Design the last gear and shaft of a servo in one. It runs endlessly at up to 54 rpm with 0.17 N m, stalls briefly at 0.5 N m, and carries 10 N sideways at its end.

Take z from the wheel's underside, on the shaft axis, in mm:

- Driving pinion: 9 teeth, module 0.5, 20°, shift +0.3, tip 5.72, 10.5 away, z 0 to 5.1. Above it on the same axis turns a wheel 12.06 across.
- Two ball bearings, 6 × 10 × 2.5. The lower, z 0 to 2.5, has its inner ring on a fixed post. The upper, z 8.5 to 11, has its outer ring in the housing. Allow 0.1 end float.
- Horn: 25-tooth servo spline, 5.8 over the teeth, from z 11.9 to about 16, with a 2.6 screw.
- Side walls: 8.8 from the axis.

Ratio wanted: 3.67. Mass matters. Yearly need: 200,000.

A ratio of 3.67 on 9 teeth means 33. The tip circle of 17.1 mm clears the side walls by 0.25 mm. At stall the teeth carry 0.5 / 8.25 mm = 61 N over a 4.7 mm face, with an estimated 84 MPa at the roots, still to be tested. That calls for glass-filled nylon; metal would be several times heavier.

The wheel stops 0.4 mm below the one that turns over it. From there a 7.2 mm shoulder rises to z 8.4 and leaves the 0.1 mm float.

The lower bearing is pressed into a 9.97 mm seat in the underside. The upper one slides on a 5.97 mm journal, so neither is pressed on both rings.

The spline is the weakest part of the shaft: 5.3 mm at the root round a 2.1 mm screw hole, with 500 × 2.65 / 75.6 = 17.5 MPa shear at stall. A core from below keeps the hub's walls even for moulding. Three pin gates feed the rim from recesses in the underside.

The part in CadQuery (millimetres):

```python
"""Output gear."""

import math
import cadquery as cq

LEAD_IN = 0.3
INSIDE_R = 0.3
PRESS = 0.03
LOCATE = 0.03
GATE_D, GATE_STUB, GATE_DIMPLE_D, GATE_DIMPLE_DEPTH = 0.6, 0.12, 1.6, 0.2  # the stub of a gear's pin gate stays below its face
# Module, pinion, wheel, centres, shift, pinion tip, wheel tip, backlash
STAGE_4 = (0.5, 9, 33, 10.5, 0.3, 5.72, 17.1, 0.14)
PRESSURE_ANGLE, TIP_GAP = 20, 0.25  # the gap in modules
GEAR_GAP = 0.5
GEAR_1_FACE = 1.0
GEAR_2_FACE = 1.5
OUTPUT_FACE = 4.7
GEAR_1_Z = 24.8
GEAR_2_Z = GEAR_1_Z + GEAR_1_FACE + GEAR_GAP
OUTPUT_Z = GEAR_2_Z + GEAR_2_FACE + GEAR_GAP
OUTPUT_GATE_R = 6.3
SPLINE_TEETH, SPLINE_D, SPLINE_ROOT_D, SPLINE_TOP, SPLINE_CHAMFER, HORN_HOLE = 25, 5.8, 5.3, 44.1, 0.12, 2.1
HORN_HOLE_DEPTH = 7.0  # pilot for a 2.6 horn screw
OUTPUT_CORE_D, OUTPUT_CORE_H = 4.2, 6.9
BEARING_BORE = 6.0
BEARING_D = 10.0
BEARING_W = 2.5
OUTER_RING_BORE = 9.0
SHOULDER_D, RING_RELIEF, SHAFT_FLOAT = 7.2, 0.15, 0.1  # each shoulder bears on one ring only
UPPER_BEARING_Z = 36.8


def polar(radius, angle):
    """The point at this radius and angle (in radians)."""
    return radius * math.cos(angle), radius * math.sin(angle)


def turned(points):
    """A half section of (radius, z) points, revolved about the upright axis."""
    return cq.Workplane("XZ").polyline(points).close().revolve(360, (0, 0, 0), (0, 1, 0))


def teeth(stage):
    """The involute outline of a stage's wheel, with a tooth on +x. Each root is one arc, tangent to both flanks."""
    module, mate_count, count, centres, shift, mate_tip_d, tip_d, _ = stage
    alpha, both = math.radians(PRESSURE_ANGLE), mate_count + count
    working = math.acos(module * both / 2 * math.cos(alpha) / centres)
    tip, mate_tip = tip_d / 2, mate_tip_d / 2
    base, mate_base = (module * n / 2 * math.cos(alpha) for n in (count, mate_count))

    def involute(angle):
        return math.tan(angle) - angle

    shifted, spread = 2 * shift * math.tan(alpha), both * (involute(working) - involute(alpha))
    thickness = math.pi / 2 + spread - shifted
    half_tooth = thickness / count + involute(alpha)

    def flank(roll, tooth, side):
        angle = 2 * math.pi * tooth / count + side * (half_tooth - involute(math.atan(roll)))
        return polar(base * math.hypot(1, roll), angle)

    def root(roll):
        normal = math.pi / count - half_tooth + roll
        return base * (roll + (1 - math.sin(normal)) / math.cos(normal))

    # The flank runs down past the lowest contact, until the root clears the mate's tip
    start = max(centres * math.sin(working) - math.sqrt(mate_tip ** 2 - mate_base ** 2), 0) / base
    while start > 0 and root(start) > centres - mate_tip - TIP_GAP * module:
        start = max(start - 0.002, 0)
    end = math.sqrt((tip / base) ** 2 - 1)
    rolls = [math.sqrt(start ** 2 + (end ** 2 - start ** 2) * (k / 5) ** 1.5) for k in range(6)]
    plan = cq.Workplane("XY").moveTo(*flank(start, 0, -1))
    for tooth in range(count):
        plan = (
            plan.spline([flank(roll, tooth, -1) for roll in rolls[1:]], includeCurrent=True)
            .threePointArc(polar(tip, 2 * math.pi * tooth / count), flank(end, tooth, 1))
            .spline([flank(roll, tooth, 1) for roll in rolls[-2::-1]], includeCurrent=True)
            .threePointArc(polar(root(start), 2 * math.pi * (tooth + 0.5) / count), flank(start, tooth + 1, -1))
        )
    return plan.close()


def gate_places(stage, radius):
    """Three gates in a ring on a stage's wheel, so spaced that the fronts of the melt meet inside teeth and not in their roots."""
    wheel = stage[2]
    odd = wheel % 2
    step = 2 * round((wheel / 3 - odd) / 2) + odd
    return [polar(radius, 2 * math.pi * (odd / 2 + k * step) / wheel) for k in (-1, 0, 1)]


def gate_dimple():
    """The recess round the stub of a gate, which goes up into the gear."""
    stub_end = GATE_DIMPLE_DEPTH - GATE_STUB
    return turned([(0, 0), (GATE_DIMPLE_D / 2, 0), (GATE_DIMPLE_D / 2 - GATE_STUB, GATE_DIMPLE_DEPTH),
                   (GATE_D / 2 + GATE_STUB / 4, GATE_DIMPLE_DEPTH), (GATE_D / 2, stub_end), (0, stub_end)])


OUTPUT_GATES = gate_places(STAGE_4, OUTPUT_GATE_R)


def socket(diameter, mouth, floor):
    """A seat or bore on the axis, with a lead-in at its mouth."""
    r, lead = diameter / 2, math.copysign(LEAD_IN, floor - mouth)
    return turned([(0, mouth), (r + LEAD_IN * 0.7, mouth), (r, mouth + lead), (r, floor), (0, floor)])


journal, journal_r, top = UPPER_BEARING_Z - SHAFT_FLOAT - OUTPUT_Z, (BEARING_BORE - LOCATE) / 2, SPLINE_TOP - OUTPUT_Z
spline_from, step, pitch_d = journal + BEARING_W + LEAD_IN, math.pi / SPLINE_TEETH, (SPLINE_D + SPLINE_ROOT_D) / 2

# Wheel, shoulder, and the journal that slides in the upper bearing
gear = teeth(STAGE_4).extrude(OUTPUT_FACE)
gear = gear.union(turned([(0, OUTPUT_FACE), (SHOULDER_D / 2 + 0.1, OUTPUT_FACE), (SHOULDER_D / 2, journal), (journal_r, journal),
                          (journal_r, journal + BEARING_W), (SPLINE_D / 2 + 0.02, spline_from), (0, spline_from)]))
around = SHOULDER_D / 2 + 0.5
gear = gear.edges(
    cq.selectors.BoxSelector((-around, -around, OUTPUT_FACE - 0.1), (around, around, OUTPUT_FACE + 0.1), boundingbox=True)
).fillet(INSIDE_R / 2)

# Spline, whose teeth run out at the end face, and the horn screw's hole
spline = cq.Workplane("XY", origin=(0, 0, spline_from)).moveTo(*polar(pitch_d / 2, -0.5 * step))
for k in range(2 * SPLINE_TEETH):
    crest = SPLINE_ROOT_D if k % 2 else SPLINE_D
    spline = spline.threePointArc(polar(crest / 2, step * k), polar(pitch_d / 2, step * (k + 0.5)))
spline = spline.close().extrude(top - spline_from)
inner, outer = SPLINE_D / 2 - SPLINE_CHAMFER, SPLINE_D / 2 + SPLINE_CHAMFER
spline = spline.cut(turned([(inner, top), (outer, top - 2 * LEAD_IN), (outer, top)]))
gear = gear.union(spline).cut(socket(HORN_HOLE, top, top - HORN_HOLE_DEPTH))

# Tight seat for the lower bearing, relieved over its inner ring, and the cored hub
gear = gear.cut(socket(BEARING_D - PRESS, 0, BEARING_W))
gear = gear.cut(cq.Workplane("XY").circle(OUTER_RING_BORE / 2).extrude(BEARING_W + RING_RELIEF))
gear = gear.cut(turned([(0, 0), (OUTPUT_CORE_D / 2 + 0.2, 0), (OUTPUT_CORE_D / 2, OUTPUT_CORE_H), (0, OUTPUT_CORE_H)]))
for x, y in OUTPUT_GATES:
    gear = gear.cut(gate_dimple().translate((x, y, 0)))

result = gear
```
